Turning body between a welding robot's base and its upper arm. Datum: base axis, z from the mounting plane, x forward, y left.

- First axis: reducer flange, 160 mm across, against z = 226 from below, 26 M5 on 150 mm. Motor face at z = 260.
- Second axis along y at x = 150, z = 370: the same flange pattern against y = −37, from the right. Motor face at y = −3.
- Both motors: 130 mm square, 110 mm spigot, four M8 on 145 mm.
- The first reducer's inner bolts, on 92 mm with 8.5 mm heads, go in from the motor side.
- A lip seal on a 244 mm collar runs against the underside, z = 220.
- Stops: a 20 mm lug below, 140 mm ahead of the axis, takes 36 kN. Two buffer pins, 103 mm from the second axis at 213° and 257° from +x towards +z, take up to 45 kN.
- A 25 mm harness rises at the rear.
- Each motor's 110 mm seat also holds a grease seal carrier, which rests 12 mm below the motor face.
- Screwed on: a motor cover by two M6 at y = 128, a cable plate by two M8 and two tie mounts by one M4 each at z = 260, and a cable bracket by two M6 at z = 220.
- Torques: 433 and 738 N m. Dust, spatter.

Two drives cross here at right angles, and the turret moves with the arm, so it is one A356 sand casting in T6, milled from four sides.

- Each axis has its reducer and motor seats 34 mm apart on one line. On the first axis the 104 mm bore between them passes the inner bolts, whose heads reach 100.5 mm across.
- A 280 mm skirt covers the base and gives the lip seal a milled face. A 35 mm wide slot through its rear lets the harness up.
- The stop lug is pressed 53 mm deep into a ribbed boss, since a shallow seat would be levered open by 36 kN.
- The buffer pins get 38 mm bosses with seats 31 mm deep.
- Three grease ports, two for the first axis and one for the second, open where a fitter can reach them.
- Two threaded M10 bosses take a transport bracket.

The model, in FreeCAD:

```python
"""Turret."""

import math
import FreeCAD as App
import Part
from FreeCAD import Vector

SHOULDER_X, SHOULDER_Z = 150, 370
DRAFT, STOCK = 1.2, 3  # castings: degrees, and machining stock
PRESS = 0.03
LEAD_IN = 0.5
PITCH = {3: 0.5, 4: 0.7, 5: 0.8, 6: 1, 8: 1.25, 10: 1.5, 12: 1.75, 16: 2}
TAP_DRILL = {3: 2.5, 4: 3.3, 5: 4.2, 6: 5, 8: 6.8, 10: 8.5, 12: 10.2, 16: 14}
RING_LEAD = 2
RING_LEAD_ANGLE = 30
MARK_WIDTH, MARK_DEPTH, MARK_ANGLES = 4, 3, {"J1": 150, "J2": 45}  # at an axis's zero a 4 mm gauge enters a notch in both its links
LUG_RADIUS = 140
J1_LUG_D = 20
J1_LUG_SEAT = 53
J1_LUG_BOSS = (36, 52, 62)
LOOP_RADIUS = 113
LOOP_ANGLES = (122, 115)
BRACKET_INSET = 20
LOOP_BRACKET_PITCH = 13
REDUCER_40 = {"outside": 160, "output": 126, "case_circle": 150, "case_holes": 26}
REDUCER_32_LONG = {"outside": REDUCER_40["outside"], "case_circle": REDUCER_40["case_circle"], "case_holes": 26}
MOTOR_130 = {"spigot": 110, "circle": 145}
MOTOR_GAP, ACCESS_BORE = 34, 104  # from motor face to reducer face; on J1 the output bolts go in through this bore
CARRIER_RIM = 12
PLUG_D = 5
PLUG_SEAT = 14
SKIRT_D, SKIRT_Z, SKIRT_T, SKIRT_CROWN = 280, 220, 9, 246
J1_CASE_Z = 226
J1_MOTOR_Z = J1_CASE_Z + MOTOR_GAP
TURRET_SIDE, SHOULDER_R, J2_MOTOR_Y = -100, 87, -3
J2_CASE_Y = J2_MOTOR_Y - MOTOR_GAP
MOTOR_BAY = 67
J2_STOP_RADIUS = 103
STOP_BOSS = 38
J2_STOP_Y = -103
J2_PIN = {"foot": 30, "seat": 31}
J2_STOP_ANGLES = (257, 213)
TURRET_PLUG, TURRET_PAD_Y, TRANSPORT_BOSSES, BARREL_BAND = (15, 245), 92, [(-42, 247), (42, 247)], 14
TRANSPORT_Y = TURRET_SIDE - 3
MOTOR_COVER_Y = 128
MOTOR_COVER_PITCH = 54
SLOT_RADIUS = 101
SLOT_ANGLES = (172, 154)
SLOT_WIDTH = 35


def radial(radius, angle, centre=(0, 0)):
    return (centre[0] + radius * math.cos(math.radians(angle)), centre[1] + radius * math.sin(math.radians(angle)))


def ring(diameter, count, start=0, centre=(0, 0)):
    return [radial(diameter / 2, start + 360 * k / count, centre) for k in range(count)]


def corners(width, height, centre=(0, 0)):
    return [(centre[0] + i * width / 2, centre[1] + j * height / 2) for i, j in ((1, 1), (-1, 1), (-1, -1), (1, -1))]


class Datum:
    """A plane face that looks along an axis. Points on it are (x, z) or (x, y)."""

    def __init__(self, looks, level):
        self.looks, self.level = looks, level

    @property
    def plane(self):
        if self.looks[1] == "Y":
            return App.Placement(Vector(0, self.level, 0), App.Rotation(Vector(1, 0, 0), 90))
        return App.Placement(Vector(0, 0, self.level), App.Rotation())

    @property
    def way(self):
        """1 if it looks along the normal of its plane, -1 if against it."""
        return 1 if self.looks in ("-Y", "+Z") else -1

    def at(self, point=(0, 0), turn=0):
        flip = App.Rotation(Vector(1, 0, 0), 0 if self.way > 0 else 180)
        return self.plane * App.Placement(Vector(point[0], point[1], 0), flip * App.Rotation(Vector(0, 0, 1), turn))

    def raised(self, lift):
        return Datum(self.looks, self.level + int(self.looks[0] + "1") * lift)


def closed(turns):
    """A closed wire; each turn is a sharp corner (one point) or an arc (three points)."""
    edges = []
    for turn, following in zip(turns, turns[1:] + turns[:1]):
        if len(turn) == 3:
            edges.append(Part.Arc(*turn).toShape())
        edges.append(Part.LineSegment(turn[-1], following[0]).toShape())
    return Part.Wire(edges)


def belt(discs, grow=0, lift=0):
    """The outline round discs (u, v, radius), anticlockwise; a negative radius is a hollow."""
    discs = [(u, v, r + grow) for u, v, r in discs]
    normals = []
    for (ua, va, ra), (ub, vb, rb) in zip(discs, discs[1:] + discs[:1]):
        length = math.hypot(ub - ua, vb - va)
        normals.append(math.degrees(math.atan2(vb - va, ub - ua) - math.acos((ra - rb) / length)))
    turns = []
    for (u, v, r), start, end in zip(discs, normals[-1:] + normals[:-1], normals):
        sweep = (end - start) % 360
        if r < 0:
            sweep -= 360
        turns.append([Vector(*radial(r, start + part * sweep, (u, v)), lift) for part in (0, 0.5, 1)])
    return closed(turns)


def outline(points):
    """A polygon; a third number rounds that corner."""
    turns = []
    for before, point, after in zip(points[-1:] + points[:-1], points, points[1:] + points[:1]):
        corner = Vector(point[0], point[1], 0)
        if len(point) == 2:
            turns.append([corner])
            continue
        radius = point[2]
        back = (Vector(before[0], before[1], 0) - corner).normalize()
        on = (Vector(after[0], after[1], 0) - corner).normalize()
        half = back.getAngle(on) / 2
        inward = (back + on).normalize()
        reach = radius / math.tan(half)
        turns.append([corner + back * reach, corner + inward * (radius / math.sin(half) - radius), corner + on * reach])
    return Part.Face(closed(turns))


def oblong(u0, u1, v0, v1, radius):
    return [(*p, radius) for p in corners(u1 - u0 - 2 * radius, v1 - v0 - 2 * radius, ((u0 + u1) / 2, (v0 + v1) / 2))]


def rounded(block, z, edge):
    return block.makeFillet(edge, [e for e in block.Edges if abs(e.CenterOfMass.z - z) < 1e-4])


def prism(discs, side, height, draft=0, edge=0):
    """The belt round discs drawn out of a side, with draft and a rounded far edge."""
    rise = side.way * height
    if draft:
        far = belt(discs, -height * math.tan(math.radians(draft)), rise)
        block = Part.makeLoft([belt(discs), far], True, True)
    else:
        block = Part.Face(belt(discs)).extrude(Vector(0, 0, rise))
    if edge:
        block = rounded(block, rise, edge)
    return block.transformed(side.plane.toMatrix())


def boss(diameter, centre, side, height, draft, edge=0):
    """A round boss on a side, with draft and a rounded far edge."""
    block = Part.makeCone(diameter / 2, diameter / 2 - height * math.tan(math.radians(draft)), height)
    if edge:
        block = rounded(block, height, edge)
    return block.transformed(side.at(centre, 225).toMatrix())  # the barrel band's seam lies inside the casting


def spun(points):
    """A section of (radius, z) turned about Z."""
    section = outline(points).rotated(Vector(0, 0, 0), Vector(1, 0, 0), 90)
    return section.revolve(Vector(0, 0, 0), Vector(0, 0, 1), 360)


def facing(side, discs, height):
    """A milled face: all that stands on the side within the belt goes."""
    return [prism(discs, side, height)]


def zero_mark(side, start, end):
    """A narrow milled slot."""
    return facing(side.raised(-MARK_DEPTH), [(*start, MARK_WIDTH / 2), (*end, MARK_WIDTH / 2)], MARK_DEPTH)


def lead_in(side, centre, d):
    """The long chamfer by which an O-ring or a spigot enters a bore."""
    mouth = d / 2 + RING_LEAD * math.tan(math.radians(RING_LEAD_ANGLE))
    tool = spun([(0, -RING_LEAD), (d / 2, -RING_LEAD), (mouth, 0), (0, 0)])
    return [tool.transformed(side.at(centre).toMatrix())]


def bore(side, centre, d, depth, fit=False):
    """A round seat. One that fits has a lead-in."""
    r = d / 2
    mouth = [(r, -LEAD_IN), (r + LEAD_IN, 0)] if fit else [(r, 0)]
    tool = spun([(0, -depth), (r, -depth), *mouth, (0, 0)])
    return [tool.transformed(side.at(centre, MARK_ANGLES["J2"]).toMatrix())]  # the J2 zero mark takes the seam of the lead-in


def holes(side, points, d, depth, kind="drilled"):
    """A pattern of drilled, flat-bottomed, reamed or tapped holes; depth is the useful depth."""
    drill = {"tapped": TAP_DRILL.get(d), "reamed": round(d, 1) - (0.2 if d <= 13 else 0.5)}.get(kind, d)
    drilled = depth + {"tapped": 2.5 * PITCH.get(d, 0), "reamed": 1}.get(kind, 0)
    r, core = d / 2, drill / 2
    point = 0 if kind == "flat" else 0.6 * core
    below = [(core, -drilled), (core, -depth)] if drilled > depth else []
    tool = spun([(0, -drilled - point), *below, (r, -depth), (r, 0), (0, 0)])
    return [tool.transformed(side.at(p).toMatrix()) for p in points]


def grease_port(side, points, length, sunk=1):
    """A spot face sunk to the side, the plug's thread, and the way on into the gear room."""
    return [
        holes(side.raised(sunk), points, PLUG_SEAT, sunk, "flat"),
        holes(side, points, PLUG_D, 8, "tapped"),
        holes(side, points, TAP_DRILL[PLUG_D], length),
    ]


def machine(part, cuts):
    for cut in cuts:
        part = part.cut(cut)
    return part.removeSplitter()


J1_MARK = [radial(SKIRT_D / 2 + out, MARK_ANGLES["J1"]) for out in (-6, 5)]


def bracket_screws(angle):
    return ring(LOOP_BRACKET_PITCH, 2, angle + 90, radial(LOOP_RADIUS - BRACKET_INSET, angle))


def stop_seat(level, centre, pin):
    side = Datum("-Y", level)
    return [bore(side.raised(2), centre, STOP_BOSS + 2, 2), bore(side, centre, pin["foot"], pin["seat"], fit=True)]


SHOULDER = (SHOULDER_X, SHOULDER_Z)
TURRET_PROFILE = [(-64, 232, 8), (128, 240, 16), (212, 320, 12), (*SHOULDER, SHOULDER_R), (20, 420, -50), (-60, 276, 12)]
J2_STOPS = [radial(J2_STOP_RADIUS, angle, SHOULDER) for angle in J2_STOP_ANGLES]
SKIRT_SLOT = [(*radial(SLOT_RADIUS, angle), SLOT_WIDTH / 2) for angle in SLOT_ANGLES]
MOTOR_COVER_POINTS = ring(MOTOR_COVER_PITCH, 2, centre=TURRET_PLUG)
J1_CASE_THREADS = holes(Datum("-Z", J1_CASE_Z), ring(REDUCER_32_LONG["case_circle"], REDUCER_32_LONG["case_holes"]), 5, 11.5, "tapped")
J2_CASE_THREADS = holes(Datum("-Y", J2_CASE_Y), ring(REDUCER_40["case_circle"], REDUCER_40["case_holes"], centre=SHOULDER), 5, 11.5, "tapped")
J1_MOTOR_THREADS = holes(Datum("+Z", J1_MOTOR_Z), ring(MOTOR_130["circle"], 4, 45), 8, 14, "tapped")
J2_MOTOR_THREADS = holes(Datum("+Y", J2_MOTOR_Y), ring(MOTOR_130["circle"], 4, 45, SHOULDER), 8, 14, "tapped")
J1_INLET = grease_port(Datum("-Y", TURRET_SIDE + 1), [TURRET_PLUG], 52)
J1_OUTLET = grease_port(Datum("+Y", TURRET_PAD_Y - 1), [TURRET_PLUG], 44)
J2_OUTLET = grease_port(Datum("+Z", SHOULDER_Z + SHOULDER_R - 2), [(SHOULDER_X, J2_CASE_Y + 11)], 36, 2)
TRANSPORT_THREADS = holes(Datum("-Y", TRANSPORT_Y), TRANSPORT_BOSSES, 10, 16, "tapped")
MOTOR_COVER_THREADS = holes(Datum("+Y", MOTOR_COVER_Y), MOTOR_COVER_POINTS, 6, 11, "tapped")
TURRET_PLATE_THREADS = holes(Datum("+Z", J1_MOTOR_Z), [(-80, -52), (-80, -30)], 8, 12, "tapped")
TURRET_TIE_THREADS = holes(Datum("+Z", J1_MOTOR_Z), [(-40, 80), (30, 80)], 4, 9, "tapped")
SKIRT_THREADS = holes(Datum("-Z", SKIRT_Z), bracket_screws(LOOP_ANGLES[1]), 6, 11.5, "tapped")
TURRET_CUTS = [
    # underside
    facing(Datum("-Z", SKIRT_Z), oblong(-SKIRT_D / 2 - 3, LUG_RADIUS + J1_LUG_BOSS[0] / 2 + 3, -SKIRT_D / 2 - 3, SKIRT_D / 2 + 3, 2), 2 * STOCK),
    # J1 reducer seat
    bore(Datum("-Z", SKIRT_Z), (0, 0), REDUCER_32_LONG["outside"], J1_CASE_Z - SKIRT_Z, True),
    # J1 access bore
    bore(Datum("-Z", J1_CASE_Z), (0, 0), ACCESS_BORE, MOTOR_GAP - CARRIER_RIM + 1),
    J1_CASE_THREADS, SKIRT_THREADS,
    # stop lug
    holes(Datum("-Z", SKIRT_Z), [(LUG_RADIUS, 0)], J1_LUG_D - PRESS, J1_LUG_SEAT, "reamed"),
    zero_mark(Datum("-Z", SKIRT_Z), *J1_MARK),
    # J1 motor face
    facing(Datum("+Z", J1_MOTOR_Z), oblong(-125, MOTOR_BAY - 1, 1 - MOTOR_BAY, 125, 31.5), 2 * STOCK),
    # J1 motor seat
    bore(Datum("+Z", J1_MOTOR_Z), (0, 0), MOTOR_130["spigot"], CARRIER_RIM, True),
    lead_in(Datum("+Z", J1_MOTOR_Z), (0, 0), MOTOR_130["spigot"]),
    J1_MOTOR_THREADS, TURRET_PLATE_THREADS, TURRET_TIE_THREADS, *J2_OUTLET,
    # J2 reducer seat
    bore(Datum("-Y", TURRET_SIDE), SHOULDER, REDUCER_40["outside"], J2_CASE_Y - TURRET_SIDE, True),
    # J2 reducer face
    bore(Datum("-Y", J2_CASE_Y - STOCK), SHOULDER, REDUCER_40["output"], STOCK),
    # J2 access bore
    bore(Datum("-Y", J2_CASE_Y), SHOULDER, ACCESS_BORE, MOTOR_GAP - CARRIER_RIM + 1),
    J2_CASE_THREADS,
    *[cut for centre in J2_STOPS for cut in stop_seat(J2_STOP_Y, centre, J2_PIN)],
    zero_mark(Datum("-Y", TURRET_SIDE), *[radial(SHOULDER_R + out, MARK_ANGLES["J2"], SHOULDER) for out in (-10, 2)]),
    TRANSPORT_THREADS, *J1_INLET,
    # J2 motor face
    facing(Datum("+Y", J2_MOTOR_Y), oblong(MOTOR_BAY - 5, SHOULDER_X + SHOULDER_R + 3, SHOULDER_Z - 72, SHOULDER_Z + SHOULDER_R + 3, 2), STOCK),
    # J2 motor seat
    bore(Datum("+Y", J2_MOTOR_Y), SHOULDER, MOTOR_130["spigot"], CARRIER_RIM, True),
    lead_in(Datum("+Y", J2_MOTOR_Y), SHOULDER, MOTOR_130["spigot"]),
    # motor cover seats
    holes(Datum("+Y", MOTOR_COVER_Y + 2), MOTOR_COVER_POINTS, 28, 2, "flat"),
    J2_MOTOR_THREADS, MOTOR_COVER_THREADS, *J1_OUTLET,
]


def turret_outside():
    rim = SKIRT_D / 2
    pad = oblong(-92, MOTOR_BAY + 4, SKIRT_Z + 2, J1_MOTOR_Z + STOCK + 1, 6)
    length, width, height = J1_LUG_BOSS
    turret = spun([(0, SKIRT_Z - 10), (rim, SKIRT_Z - 10), (rim, SKIRT_Z + SKIRT_T, 4), (40, SKIRT_CROWN), (0, SKIRT_CROWN)])
    under = [(-rim - 5, SKIRT_Z - 2), (0, SKIRT_Z - 5), (rim + 5, SKIRT_Z - 2), (rim + 5, SKIRT_Z - 20), (-rim - 5, SKIRT_Z - 20)]
    under = Part.makePolygon([Vector(-SKIRT_D, y, z) for y, z in under + under[:1]])
    turret = turret.cut(Part.Face(under).extrude(Vector(2 * SKIRT_D, 0, 0)))
    blocks = [
        prism(pad, Datum("+Y", 0), TURRET_PAD_Y, DRAFT, 3),
        prism(pad, Datum("-Y", 0), MOTOR_BAY - 2, DRAFT, 3),
        prism(TURRET_PROFILE, Datum("-Y", 0), -TURRET_SIDE, DRAFT, 3),
        boss(2 * SHOULDER_R + 4, SHOULDER, Datum("-Y", 0), BARREL_BAND, DRAFT, 1.5),
    ]
    for centre in J2_STOPS:
        blocks.append(boss(STOP_BOSS, centre, Datum("-Y", TURRET_SIDE), TURRET_SIDE - J2_STOP_Y + 2, 10))
    for centre in TRANSPORT_BOSSES:
        blocks.append(boss(20, centre, Datum("-Y", TURRET_SIDE), TURRET_SIDE - TRANSPORT_Y, 10))
    for x, z in MOTOR_COVER_POINTS:
        blocks.append(prism(oblong(x - 12, x + 12, SKIRT_Z + 2, z + 11, 8), Datum("+Y", 0), MOTOR_COVER_Y + 2, DRAFT))
    for looks in ("+Y", "-Y"):  # this boss and its rib hold the stop lug
        blocks.append(prism(oblong(LUG_RADIUS - length / 2, LUG_RADIUS + length / 2, SKIRT_Z - STOCK, SKIRT_Z + height, 5), Datum(looks, 0), width / 2, DRAFT, 2))
    blocks.append(prism(oblong(MOTOR_BAY - 10, LUG_RADIUS, SKIRT_Z + 2, SKIRT_Z + height / 2, 5), Datum("+Y", 0), width / 2 - 2, DRAFT, 2))
    for block in blocks:
        turret = turret.fuse(block)
    return turret.removeSplitter()


def turret_casting():
    core, seat = ACCESS_BORE / 2 - STOCK, REDUCER_40["outside"] / 2 - STOCK
    turret = turret_outside()
    turret = turret.cut(prism(oblong(-SKIRT_D, MOTOR_BAY, -MOTOR_BAY, SKIRT_D, 12), Datum("+Z", J1_MOTOR_Z + STOCK + 2), SHOULDER_Z))
    relief = outline([(32, -MOTOR_BAY), (MOTOR_BAY, -MOTOR_BAY, 12), (MOTOR_BAY, -32)]).extrude(Vector(0, 0, 10))
    relief = relief.cut(Part.makeCylinder(29, 12, Vector(34, -34, -1)))
    turret = turret.cut(relief.translated(Vector(0, 0, J1_MOTOR_Z - 2)))  # relief for the face mill
    turret = turret.cut(Part.makeCylinder(core, J1_MOTOR_Z - SKIRT_Z + 20, Vector(0, 0, SKIRT_Z - 10)))
    barrel = spun([(0, -40), (core, -40), (core, STOCK), (seat, STOCK), (seat, 70), (0, 70)])
    turret = turret.cut(barrel.transformed(Datum("-Y", J2_CASE_Y).at(SHOULDER).toMatrix()))
    turret = turret.cut(prism(SKIRT_SLOT, Datum("+Z", SKIRT_Z - 10), 60))
    turret = turret.cut(prism([(88, 257, 6), (112, 257, 6), (112, 281, 6), (88, 292, 6)], Datum("-Y", 0), 64, DRAFT, 3))  # pocket under the barrel
    return turret.removeSplitter()


result = machine(turret_casting(), TURRET_CUTS)
Part.show(result)
```
